- Holds a kiosk's camera on its neck and lets it tilt by hand, 15 degrees up and down from level.
- Datum: centre of the tilt axis, which runs across.
- Neck: flat top 35 mm below the axis, 58 mm across and 30 mm fore and aft. It has an 18 mm bore for the camera's leads, and two M4 screws come up through it at x ±20.
- Camera carrier: two ears with inner faces 66 mm apart, each turning on a 5 mm shoulder screw, with a 1 mm friction washer on its inner side.
- The carrier's front plate lies 27 mm ahead of the axis and turns with it.
- End stop: an M3 cap screw, 10 mm behind the axis, its head in a slot of the right ear.
- Someone may push the camera with 150 N from any side.
- Inside a closed cover; 200 a year.

The carrier's ears and washers leave 64 mm, so the yoke is a U of that outside width: 3 mm DC01, laser cut, bent twice, tumbled and zinc plated.

A sideways push is the hard case, because the carrier presses mainly on one ear. The base then bends at the neck's screw, where a 5.4 mm hole leaves 22.6 mm of width: 150 × 33.5 / 34 = 148 MPa. DC01 usually yields near 200, so 3 mm is enough but not generous, and the part should be load tested.

It is 28 mm wide fore and aft. With the camera 15 degrees down, the front corner of the base reaches 14 cos 15° + 35 sin 15° = 22.6 mm, which stays 4.4 mm behind the carrier's plate.

The ears have 7.1 mm holes for clinch standoffs, which give the shoulder screws a firm seat and a longer thread than the sheet could. The base takes M4 clinch nuts and repeats the neck's 18 mm bore. One ear is tapped M3 for the stop.

The part in build123d (millimetres):

```python
"""Yoke. About the tilt axis."""

import math
from build123d import *

NECK_H = 48
NECK_BORE = 18
NECK_SCREW_X = 20
TILT_Z = 83
YOKE_T, YOKE_X, YOKE_W, YOKE_TOP = 3, 32, 28, 9
TILT_STOP_R = 10
CLINCH_HOLE = {3: 4.2, 4: 5.4, 5: 6.4, 6: 8.7}  # of nuts and standoffs; a clinch stud's hole is its thread's size
SEAT_D = 7.1


def tan(angle):
    return math.tan(math.radians(angle))


LOW = (Align.CENTER, Align.CENTER, Align.MIN)
HIGH = (Align.CENTER, Align.CENTER, Align.MAX)


def strip(points, t, inside=None):
    """The section of a bent sheet: one face runs through the points, and the metal lies to their right."""
    points = [Vector(*p) for p in points]
    ways = [(b - a).normalized() for a, b in zip(points, points[1:])]
    rights = [Vector(w.Y, -w.X) for w in ways]
    with BuildSketch() as section:
        with BuildLine():
            for depth in (0, t):
                here = points[0] + rights[0] * depth
                for corner, before, after, right, then in zip(points[1:], ways, ways[1:], rights, rights[1:]):
                    setback = ((inside or t) + t * (before.cross(after).Z < 0)) * tan(before.get_angle(after) / 2)
                    start, end = corner - before * setback + right * depth, corner + after * setback + then * depth
                    Line(here, start)
                    TangentArc(start, end, tangent=before)
                    here = end
                Line(here, points[-1] + rights[-1] * depth)
            Line(points[0], points[0] + rights[0] * t)
            Line(points[-1], points[-1] + rights[-1] * t)
        make_face()
    return section.sketch


base = NECK_H - TILT_Z
with BuildPart() as yoke:
    with BuildSketch(Plane.XZ):
        add(strip([(YOKE_X, YOKE_TOP), (YOKE_X, base), (-YOKE_X, base), (-YOKE_X, YOKE_TOP)], YOKE_T))
    extrude(amount=YOKE_W / 2, both=True)
    with BuildSketch(Plane.YZ):
        with Locations((0, YOKE_TOP)):
            RectangleRounded(YOKE_W, TILT_Z, 4, align=(Align.CENTER, Align.MAX))
        Circle(SEAT_D / 2, mode=Mode.SUBTRACT)
    extrude(amount=YOKE_X, both=True, mode=Mode.INTERSECT)
    with Locations(Pos(YOKE_X, TILT_STOP_R) * Rot(0, 90, 0)):
        Cylinder(3 / 2, YOKE_T, align=HIGH, mode=Mode.SUBTRACT)  # tapped M3, for the tilt stop
    with Locations((0, 0, base)):
        Cylinder(NECK_BORE / 2, YOKE_T, align=LOW, mode=Mode.SUBTRACT)
        with GridLocations(2 * NECK_SCREW_X, 0, 2, 1):
            Cylinder(CLINCH_HOLE[4] / 2, YOKE_T, align=LOW, mode=Mode.SUBTRACT)

result = yoke.part
```
